This is the lowest cover of a medical robot arm's round base, seen from all sides, wiped with alcohol and kicked now and then. Heights are from the cart's surface, angles about the base's axis. It surrounds a base plate 220 mm across whose top is at 12 mm, with four M4 threads on a 206 mm circle at 56° and every 90° from there. On it stands a loose ring wall, 248 mm outside and 242 mm inside, from 29 mm up; the wall has a notch 9.2 mm wide and 4 mm high at 150° and must be centred and kept from turning. The cover above that wall is 250 mm across. Spilt liquid drops from four spouts at 45° and every 90°, 116 mm from the axis, and has to run out below. 100 a year.

Three jobs meet here: closing the foot, locating the ring wall and draining a spill. A rounded shell of about 3 mm widens from the base plate to 250 mm, in line with the upper cover. It starts 2 mm above the cart, so liquid can escape.

The wall stands on a shoulder at 29 mm. A lip 4 mm high and 240.8 mm across centres it with 0.6 mm all round, and an 8 mm key at 150° enters its notch. Four tabs, 3 mm thick, lie on the base plate and take the M4 screws, so no screw shows outside.

Four 4 mm drains lie at the plate's edge under the spouts. The shell has 0.4 mm of play round the plate.

PA12 printed from powder makes lip, key and inward tabs in one piece without a mould. It is filled and painted white for wiping.

CAD program (FreeCAD, mm):

```python
"""Skirt."""

import math
import FreeCAD as App
import Part
from FreeCAD import Vector


def named(**sizes):
    """Sizes that belong together."""
    return type("Sizes", (), sizes)


PRINT_PLAY = 0.4
CLEAR = {2: 2.4, 2.5: 2.9, 3: 3.4, 4: 4.5, 5: 5.5, 6: 6.6}
DRUM = 250
DRUM_WALL = 3
SKIRT_TOP = 29
BAND = 248
DRUM_LIP = 4
DRUM_PLAY = 0.6  # between its covers
SKIRT_FOOT = named(d=226, z=2)
GUTTER = named(inner=63.2, outer=110, wall=1.5, fall=2, rim=4.5, spout=116, spout_width=8, first=45)  # in the upper cover; a spill drops from its spouts
PLATE = named(d=220, thickness=12)
SKIRT_TAB = named(circle=206, angle=56, width=11)
AXIS = Vector(0, 0, 1)


def spread(count, first=0):
    return [first + 360 * k / count for k in range(count)]


def around(shape, angles):
    """Copies of a shape turned about the drum's axis."""
    return [shape.rotated(Vector(0, 0, 0), AXIS, angle) for angle in angles]


def four(first):
    return spread(4, first)


def outward_arc(low, high, radius):
    """The short arc between two profile points, bulging away from the axis."""
    chord = high - low
    sagitta = radius - math.sqrt(radius ** 2 - (chord.Length / 2) ** 2)
    out = Vector(chord.z, 0, -chord.x).normalize()
    return Part.Arc(low, (low + high) * 0.5 + out * sagitta, high).toShape()


LIP_RADIUS = BAND / 2 - DRUM_WALL - DRUM_PLAY  # of the lip that centres the band, the loose ring wall
BAND_KEY = named(angle=150, width=8)

outer, foot, bore, bottom = DRUM / 2, SKIRT_FOOT.d / 2, PLATE.d / 2 + PRINT_PLAY, SKIRT_FOOT.z

rim = [Vector(x, 0, z) for x, z in [
    (outer, SKIRT_TOP),
    (LIP_RADIUS, SKIRT_TOP),
    (LIP_RADIUS, SKIRT_TOP + DRUM_LIP),
    (LIP_RADIUS - 2, SKIRT_TOP + DRUM_LIP),
    (LIP_RADIUS - 2, SKIRT_TOP - 2),
    (outer - DRUM_WALL, SKIRT_TOP - 5),
]]
base = [Vector(x, 0, z) for x, z in [
    (bore, bottom + DRUM_WALL + 1),
    (bore, bottom),
    (foot - 2, bottom),
]]
edges = Part.makePolygon(rim).Edges
edges.append(outward_arc(base[0], rim[-1], 26))
edges += Part.makePolygon(base).Edges
edges.append(outward_arc(base[-1], rim[0], 31))
profile = Part.Face(Part.Wire(edges))
skirt = profile.revolve(Vector(0, 0, 0), AXIS, 360)

# tabs on the base plate
length = SKIRT_TAB.width + 10
tab = Part.makeBox(length, SKIRT_TAB.width, DRUM_WALL,
                   Vector(SKIRT_TAB.circle / 2 + 5 - length / 2, -SKIRT_TAB.width / 2, PLATE.thickness))
tab = tab.makeFillet(2, [e for e in tab.Edges if abs(e.Length - DRUM_WALL) < 1e-6])
tab = tab.cut(Part.makeCylinder(CLEAR[4] / 2, DRUM_WALL, Vector(SKIRT_TAB.circle / 2, 0, PLATE.thickness)))

# keeps the band from turning
key = Part.makeBox(2 * DRUM_WALL - 2, BAND_KEY.width, DRUM_LIP - DRUM_PLAY,
                   Vector(LIP_RADIUS - 1, -BAND_KEY.width / 2, SKIRT_TOP))

skirt = skirt.multiFuse(around(tab, four(SKIRT_TAB.angle)) + around(key, [BAND_KEY.angle])).removeSplitter()

# drains under the gutter's spouts
drain = Part.makeCylinder(4 / 2, PLATE.thickness - bottom, Vector(bore + 0.5, 0, bottom))
skirt = skirt.cut(around(drain, four(GUTTER.first)))

result = skirt
Part.show(result)
```
